The landing gear of a 28 kg drone has two frames, each with two parallel legs. A cross piece ties the legs together some way above the skid. Please design it.

- The legs' axes are 112 mm apart. Measure from the midpoint between them.
- At each leg a split joint clamps a round bar of 18 mm. Its bore runs from 24 to 44 mm from the midpoint, where it has a stop.
- An M3 bolt crosses each bore 33 mm from the midpoint, square to the plane of the legs.
- If the drone brakes on its skids at landing, up to 11 N m bends the piece at each leg, in the plane of the legs.
- Light weight counts. Wet, with farm chemicals.
- 4,000 a year.

The joints ask for a round 18 mm bar between two stops, so the length is 2 x 44 = 88 mm. What remains to choose is how much metal is inside.

A tube with a 1.5 mm wall has a section modulus of 296 mm3. Even the full 11 N m gives only 11,000 / 296 = 37 MPa, far below what 6061-T6 stands. A solid bar would weigh more than three times as much for no use.

Two cross holes of 3.4 mm lie 11 mm from the ends. They are parallel and run square to the plane of the legs. Bending in that plane leaves their edges near the neutral axis, so they cost little strength. The bolts also keep the tube from sliding out if the clamps slacken.

The piece is sawn from stock tube, drilled in a jig and anodised. It needs no tooling but that jig.

CAD program (build123d, mm):

```python
"""Rung, along z from one end; the midpoint between the legs is at z = 44, and x is square to their plane."""

import math
from build123d import *

M3_CLEAR = 3.4
GEAR_TUBE, GEAR_WALL = 18, 1.5
LEG_Y = 56
TEE_STOP = 12
TEE_BOLT = 23


def tan(degrees):
    return math.tan(math.radians(degrees))


def turned(angle, along, across=0):
    c, s = math.cos(math.radians(angle)), math.sin(math.radians(angle))
    return along * c - across * s, along * s + across * c


def rod(start, end, d, draft=0):
    """A round bar between two points; with draft it narrows toward the second."""
    way = Vector(end) - Vector(start)
    plane = Plane(Vector(start), z_dir=way)
    return Solid.make_cone(d / 2, d / 2 - way.length * tan(draft), way.length, plane) if draft else Solid.make_cylinder(d / 2, way.length, plane)


RUNG_L = 2 * (LEG_Y - TEE_STOP)
RUNG_HOLES = [(TEE_BOLT - TEE_STOP, 0), (RUNG_L - TEE_BOLT + TEE_STOP, 0)]
length = RUNG_L
holes = RUNG_HOLES

with BuildPart() as tube:
    with BuildSketch():
        Circle(GEAR_TUBE / 2)
        Circle(GEAR_TUBE / 2 - GEAR_WALL, mode=Mode.SUBTRACT)
    extrude(amount=length)
    add([rod((*turned(angle, -20), z), (*turned(angle, 20), z), M3_CLEAR) for z, angle in holes], mode=Mode.SUBTRACT)

result = tube.part
```
